Design the rail that ties two corner posts together under the steel deck of a laboratory autoclave's cabinet, once at the front and once at the rear, 600 a year. The posts' inner faces are 578 mm apart; taking the deck's underside as datum, the cabinet panel's top edge lies 21.5 mm below it, and one 4.8 mm tapping screw at mid-width, 29.5 mm below it, pulls the panel against the rail. The posts are 25 mm deep, with their faces flush with the panel's inner face at the rear but 7.3 mm behind it at the front, where a rubber seal under the deck leaves 29.8 mm of depth behind the panel; people lean on the deck's edge with up to 500 N, and the cabinet is wiped daily.

A panel screw 29.5 mm below the deck decides the height of this rail. A 25 mm high tube against the deck would end 4.5 mm above the screw, so I use 40 mm, with the 3.8 mm pilot hole at mid-length in the outer wall only.

The tube is 25 mm deep with a 2 mm wall. At the front, where the rail stands forward to meet the panel, 17.7 mm of that depth still overlaps the post for welding. With 500 N at the middle of the span the bending stress is 500 × 578 / 4 / 2,400 = 30 MPa, low for S235.

It is sawn square to 578 mm, drilled, welded between the posts and powder coated with the frame. The same piece, turned round, serves at the front and the rear.

The part in build123d (millimetres):

```python
"""Cross rail, lying along z from post to post.

The deck's underside is at y = 20 and the panel's inner face at x = -12.5; DECK_Z and TOP_SCREW_Z are heights above the floor.
"""

from build123d import *

DECK_Z = 1030
DECK_T = 1.5
DECK_UNDER = DECK_Z - DECK_T
TUBE = 25
TUBE_WALL = 2
TUBE_R = 3
CROSS_H = 40
POST_X = 301.5
POST_IN = POST_X - TUBE / 2
PILOT = 3.8
TOP_SCREW_Z = 999


def facing(origin, z_dir, x_dir):
    return Location(Plane(origin, x_dir, z_dir))


def on_side(side, x, y, z):
    return facing((x, y, z), (side, 0, 0), (0, side, 0))


def square_tube(w, h, length):
    with BuildPart() as tube:
        with BuildSketch():
            RectangleRounded(w, h, TUBE_R)
            RectangleRounded(w - 2 * TUBE_WALL, h - 2 * TUBE_WALL, TUBE_R - TUBE_WALL, mode=Mode.SUBTRACT)
        extrude(amount=length)
    return tube.part


with BuildPart() as rail:
    add(square_tube(TUBE, CROSS_H, 2 * POST_IN))
    with Locations(on_side(-1, -TUBE / 2, TOP_SCREW_Z - DECK_UNDER + CROSS_H / 2, POST_IN)):
        Hole(PILOT / 2, TUBE_WALL)

result = rail.part
```
